A patient shuts off the air to one finger by hand, and this is the piece they turn; we need 100,000 a year. With z = 0 on the tube's axis, the valve barrel is 11 mm across, from −6 to 6.5. A soft sleeve with a bore of about 5.9 and a 2.7 cross port lies between −3 and 2.4. Below it is a 6.3 mm hole. The barrel's rim has two recesses 120° wide and 3 deep, centred square to the tube. The posts between them stand round an 8.5 mm bore, and each has a 1.7 mm groove at radius 3.6. A quarter turn must shut the air, and the position must be plain to see. Valves stand 20 mm apart in a row across the tubes. Air at 120 kPa pushes the piece up with about 4 N.

Weak fingers need a long lever, a clear click and little friction. Acetal slides well and is springy enough to snap in, so lever and plug are one moulding.

The stem is about 6.2 mm across and squeezes the sleeve. A 2.4 mm hole crosses it in line with the lever. Two 30° lugs run in the 120° recesses and stop it after 90°. Four small ribs on the collar click into the posts' grooves. I estimate 60 N mm to leave a click.

The foot is slit into four arms, whose barbs reach 0.35 mm beyond the hole's edge and hold the plug down. The lever has a single wing, which clears the next hub by 0.5 mm when it is turned across. With a wing on each side, the next lever would then stop at about 60°. Its hole is already covered by about 50°, so its air would be shut, but it would stand 30° short of its quarter turn: no click would hold it, and its position wouldn't be plain to see. With all plugs fitted so that their wings lie on the same side of the row, single wings all turn the same way, so every valve reaches its click. The fitter must watch this, as the two lugs also let a plug in half a turn round, and its wing would then meet a neighbour's. To leave a click, a finger pushes with about 4 N at the wing's end, 14 mm from the axis; two wings would take about 2 N at each end.

CAD program (build123d, mm):

```python
"""Valve plug. A greased plug, open with its lever along the tube. Its collar keeps the seat down; the four barbs of its foot snap under the body."""

import math
from build123d import *

DRAFT, SLIM_DRAFT = 1, 0.6
SUBTRACT = Mode.SUBTRACT
LOW = (Align.CENTER, Align.CENTER, Align.MIN)
BARB = (4.6, 5, 8, 2.4)
BORE = BARB[3]
BARREL_D, BARREL_LOW, BARREL_TOP = 11, 6, 6.5
PLUG_D = 6.2
COLLAR_D = 8
PLUG_CORE = 3.6
BEAD = 0.45
LUG_ANGLE = 30
LINER_LOW = -3
COLLAR_Z = 4.6
DETENT_D, DETENT_R, DETENT_H = 1.6, 3.6, 1  # ribs on the collar spread the body's two posts by 0.15: about 60 N mm to leave open or shut
PLUG_FOOT, PLUG_END, SLIT_W, SLIT_TOP = PLUG_D / 2 - 0.06, -BARREL_LOW - 1.5, 1.6, LINER_LOW
HUB_TOP, HUB_BORE, LEVER_L, LEVER_W, LEVER_BLEND = 13, 6, 14, 4.2, 3  # the lever's length is from the axis to its wing's end


def sin(angle):
    return math.sin(math.radians(angle))


def cos(angle):
    return math.cos(math.radians(angle))


def tan(angle):
    return math.tan(math.radians(angle))


def post(x, y, root, tip, d, draft=SLIM_DRAFT):
    """A round boss or core pin along Z, d across at its tip and wider toward its root."""
    plane = Plane((x, y, root), z_dir=(0, 0, tip - root))
    return Solid.make_cone(d / 2 + abs(tip - root) * tan(draft), d / 2, abs(tip - root), plane)


def rib(x, y, root, tip, w, l, draft=SLIM_DRAFT):
    """A rib along Z, w by l at its tip and wider toward its root."""
    more = 2 * abs(tip - root) * tan(draft)
    return Solid.make_loft([Pos(x, y, z) * Wire.make_rect(w + m, l + m) for z, m in ((root, more), (tip, 0))], ruled=True)


def pin(mouth, along, d, length, draft=SLIM_DRAFT):
    """A cored hole or a drafted round, d across at its mouth and narrower further on."""
    return Solid.make_cone(d / 2, d / 2 - length * tan(draft), length, Plane(mouth, z_dir=along))


def sectors(angle):
    """Two opposite wedges on top of the barrel; each begins at the stop for open."""
    start = -45 - LUG_ANGLE / 2
    with BuildSketch(Plane.XY.offset(BARREL_TOP)) as wedges:
        with PolarLocations(0, 2):
            Polygon(*[(r * cos(start + angle * k / 2), r * sin(start + angle * k / 2)) for r, k in ((2, 0), (BARREL_D, 0), (BARREL_D, 1), (BARREL_D, 2), (2, 2))], align=None)
    return wedges.sketch


def cross_bore(d, bore=BORE, z=0):
    return pin((0, d / 2 + 0.5, z), (0, -1, 0), bore, d + 1)


def plug_cores():
    """The hollows above and below the cross hole, that hole, and the slits that part the foot into four arms."""
    hollows = [post(0, 0, end, side * (BORE / 2 + 1.3), PLUG_CORE) for end, side in ((HUB_TOP, 1), (PLUG_END, -1))]
    return [*hollows, cross_bore(PLUG_D), rib(0, 0, PLUG_END, SLIT_TOP, SLIT_W, BARREL_D), rib(0, 0, PLUG_END, SLIT_TOP, BARREL_D, SLIT_W)]


def lever_outline(z):
    """A round hub that blends into one wing, toward +Y."""
    inset = (z - BARREL_TOP) * tan(DRAFT)
    with BuildSketch(Plane.XY.offset(z)) as lever:
        Circle(BARREL_D / 2 - inset)
        with Locations((0, (LEVER_L - inset) / 2)):
            SlotOverall(LEVER_L - inset, LEVER_W - 2 * inset, rotation=90)
        fillet([corner for corner in lever.vertices() if 1 < corner.Y < BARREL_D / 2], LEVER_BLEND + inset)
    return lever.sketch


# The bore is covered from about 49 degrees on. A second wing would meet a neighbour's at 59 degrees, short of the click at 90.
# Fit all plugs with their wings on the same side of the row.
r, low, collar = PLUG_FOOT, -BARREL_LOW, COLLAR_Z
with BuildPart() as lugs:
    extrude(sectors(LUG_ANGLE), amount=collar - BARREL_TOP)
    Cylinder(BARREL_D / 2 - 0.2, 40, mode=Mode.INTERSECT)
with BuildPart() as plug:
    with BuildSketch(Plane.XZ):
        Polygon((0, PLUG_END), (r - 0.1, PLUG_END), (r + BEAD, low - 0.5), (r + BEAD, low - 0.2), (r, low - 0.2), (r + (collar - low) * tan(SLIM_DRAFT), collar),
                (COLLAR_D / 2, collar), (COLLAR_D / 2, BARREL_TOP), (0, BARREL_TOP), align=None)
    revolve(axis=Axis.Z)
    loft([lever_outline(BARREL_TOP), lever_outline(HUB_TOP)], ruled=True)
    fillet(plug.edges().group_by(Axis.Z)[-1], 0.7)
    with Locations((0, 0, BARREL_TOP - DETENT_H)):
        with PolarLocations(DETENT_R, 4):
            Cone(DETENT_D / 2 - 0.05, DETENT_D / 2, DETENT_H, align=LOW)
    add(lugs.part)
    add([post(0, 0, HUB_TOP, BARREL_TOP + 1.2, HUB_BORE - 0.2, DRAFT), *plug_cores()], mode=SUBTRACT)
    add(rib(0, (LEVER_L + BARREL_D / 2) / 2, BARREL_TOP, HUB_TOP - 1.5, LEVER_W - 2.6, 6), mode=SUBTRACT)  # the wing is cored from below

result = plug.part
```
